In a CO2 incubator, filtered air flows down the chamber's back wall to the water basin. This part makes the passage, and users take it out by hand to wipe it.

Datum: x from the centreline, z from the chamber floor, depth forward from the back wall; mm.

- Above: a duct with its underside at z = 570 and outlets across x = ±182, at depths 7 to 29.
- Below: a basin cover, top at z = 16, rear edge at depth 31.
- Two posts at (0, 500) and (0, 140): shoulders at depth 29.1, then M4 thread for thumb nuts.
- To be enclosed: CO2 inlet at (-170, 330), vent at (170, 520), a 25 mm probe at (-150, 543) reaching depth 25.
- A 44.45 mm port tube at (140, 420) ends at depth 31; its plug's head is 54 mm across.
- Shelves begin at depth 77. The chamber's mouth is 470 x 600.
- 37 °C and humid; 180 °C when sterilising; 70% ethanol.
- 1,000 a year.

The back wall already forms one side of the passage, so a three-sided channel is enough, and it opens fully for wiping. It is laser cut and folded from 0.91 mm 304 stainless steel, which stands the damp, the ethanol and 180 °C.

The channel is 390 mm wide. Its sides therefore pass outside the CO2 inlet and the vent at 170 mm, and fresh gas mixes into the stream before it reaches the cultures. Inside it is 29 mm deep, which leaves 4 mm in front of the large probe.

The sides are 29.7 mm high. They stop 0.3 mm short of the wall, so the posts' shoulders set the duct's place. From the cover's level at 16 mm it rises to 569.7 mm, just under the upper duct.

Two 5.5 mm holes slip over the M4 posts. The 48 mm port hole clears its tube by 1.8 mm all round, and the plug's 54 mm head covers that gap.

The part in build123d (millimetres):

```python
"""Wall duct.

z = 0 is the chamber's mid-height, 300 mm above its floor.
y = 0 is the duct's front face, 30 mm in front of the back wall, and y runs toward that wall.
"""

from itertools import pairwise
from build123d import *

THIN = 0.91
M5 = 5.5
SEAM = 0.3
CH = 600
PORT = (140, 120)
DUCT_W = 390
DUCT_D = 30
COVER_H = 16
WALL_POSTS = [(0, 200), (0, -160)]


def front(x, z, y=0):
    """A place whose z axis points at the viewer."""
    return Location((x, y, z), (90, 0, 0))


def holes(places, d, depth=4):
    with Locations(*places):
        Cylinder(d / 2, 2 * depth, mode=Mode.SUBTRACT)


def bent(plane, points, t, span, r=None):
    """A bent strip: points follow one face, the metal lies to their left, and span runs along the plane's axis."""
    r, way, face = r or t, sum(plane.z_dir), [Vector(p) for p in points]
    left = [(b - a).normalized().rotate(Axis.Z, 90) for a, b in pairwise(face)]
    back = [p + (m + n) * (t / (1 + m.dot(n))) for p, m, n in zip(face, [left[0], *left], [*left, left[-1]])]
    with BuildPart() as strip:
        with BuildSketch(plane.offset(way * span[0])) as section:
            Polygon(*face, *back[::-1], align=None)
            for p, q, (m, n) in zip(face[1:], back[1:], pairwise(left)):
                for corner, radius in zip((p, q), (r + t, r) if m.cross(n).Z > 0 else (r, r + t)):
                    fillet(section.vertices().sort_by_distance(corner)[0], radius)
        extrude(amount=way * (span[1] - span[0]))
    return strip.part


def channel(plane, width, legs, t, span, r=None):
    """A U whose back lies on the plane's first axis."""
    return bent(plane, [(-width / 2, legs), (-width / 2, 0), (width / 2, 0), (width / 2, legs)], t, span, r)


with BuildPart() as p:
    add(channel(Plane.XY, DUCT_W, DUCT_D - SEAM, THIN, (COVER_H - CH / 2, CH / 2 - DUCT_D - SEAM)))
    holes([front(*at) for at in WALL_POSTS], M5)
    holes([front(*PORT)], 48)

result = p.part
```
